- Turns the long inner shaft that drives a robot's tool flange.
- Datum: the end face of a spacer ring, 15 x 18 mm, on the shaft. The wheel's hub seats against it; distances run from there toward the shaft's end.
- Shaft: 15.01 mm under the wheel, with a 5 x 5 x 14 mm key from 1 to 15 mm.
- Pinion: 33 teeth, module 1.5, 20°, at 72 mm centres, from 2 to 17 mm.
- Another wheel turns 1 mm behind the datum. A housing wall stands at 20 mm, and the bore round the wheel is 106 mm.
- Peak 16 N m, about 2,300 rpm, reversing all day, in grease.
- 1,200 a year, in a shop without a gear grinder.

Centres of 72 mm at module 1.5 need 96 teeth in all, so this wheel has 63 and measures 97.5 mm over the tips, 4 mm inside its bore.

The rim is 14 mm wide and lies wholly within the pinion's width. A boss of 28 mm diameter stands 2 mm out of it and touches the spacer, which keeps the toothed rim 3 mm away from the wheel behind.

The drive reverses all day, so a loose hub would fret. The bore is ground to 14.99 mm and pressed on the shaft, and the key carries the torque: 16 / 0.0075 = 2.1 kN on its side.

The steel is 16MnCr5, turned, broached, hobbed and case-hardened. The teeth stay as they come out of the quench, so they are hobbed 0.13 mm thin.

The model, in CadQuery:

```python
"""J6 wheel. Its boss ends on the datum, at z = 16; z falls toward the shaft's end, where the wheel's flat face is z = 0."""

from math import acos, cos, pi, radians, sin, tan
import cadquery as cq

KEY = (5, 5, 3)  # DIN 6885: width, height, seat
TIGHT = 0.01  # on the shaft and off the bore, at bearings and pressed hubs
LEAD = 0.5  # lead-in chamfers
WRIST_THINNING = 0.13
PRESSURE_ANGLE = 20
WRIST_MODULE = 1.5
TEETH = 63
WHEEL_D, WHEEL_END = 97.5, 14
BOSS_D, BOSS_END = 28, 16
SHAFT_D = 15


def flank(module, teeth, tip, root, backlash, count=5):
    """An involute from its foot to the tip: (radius, half of the tooth's angle)."""
    pitch = module * teeth / 2
    base = pitch * cos(radians(PRESSURE_ANGLE))

    def involute(r):
        return tan(acos(base / r)) - acos(base / r)

    half, foot = (pi / 2 - backlash) * module / 2 / pitch + involute(pitch), max(base, root)
    return [(r, half - involute(r)) for r in [foot + (tip - foot) * (k / (count - 1)) ** 1.5 for k in range(count)]]


def polar(r, a):
    return r * cos(a), r * sin(a)


wheel = (
    cq.Workplane("XY")
    .circle(WHEEL_D / 2)
    .extrude(WHEEL_END)
    .edges("%CIRCLE")
    .chamfer(LEAD)
    .faces(">Z")
    .workplane()
    .circle(BOSS_D / 2)
    .extrude(BOSS_END - WHEEL_END)
    .faces(">Z")
    .edges()
    .chamfer(LEAD)
    .faces(">Z")
    .workplane()
    .hole(SHAFT_D - TIGHT)
    .edges(cq.selectors.RadiusNthSelector(0))
    .chamfer(LEAD)
)

# Spur teeth round z, the first on +x
tip, root, step = WRIST_MODULE * (TEETH / 2 + 1), WRIST_MODULE * (TEETH / 2 - 1.25), 2 * pi / TEETH
side = flank(WRIST_MODULE, TEETH, tip + 0.05, root, WRIST_THINNING / WRIST_MODULE)
gap = (
    cq.Workplane("XY")
    .spline([polar(r, a) for r, a in side])
    .lineTo(*polar(tip + 1, step / 2))
    .lineTo(*polar(side[-1][0], step - side[-1][1]))
    .spline([polar(r, step - a) for r, a in reversed(side)])
    .close()
    .extrude(WHEEL_END)
    .val()
)
gaps = cq.Workplane("XY").polarArray(0, 0, 360, TEETH).eachpoint(lambda loc: gap.moved(loc))
wheel = wheel.cut(gaps)

# Keyway, facing +x
key_floor = SHAFT_D / 2 - KEY[2]
keyway_top = key_floor + KEY[1] + 0.3
keyway = cq.Workplane("XY").box(keyway_top, KEY[0], BOSS_END, centered=(False, True, False))

result = wheel.cut(keyway)
```
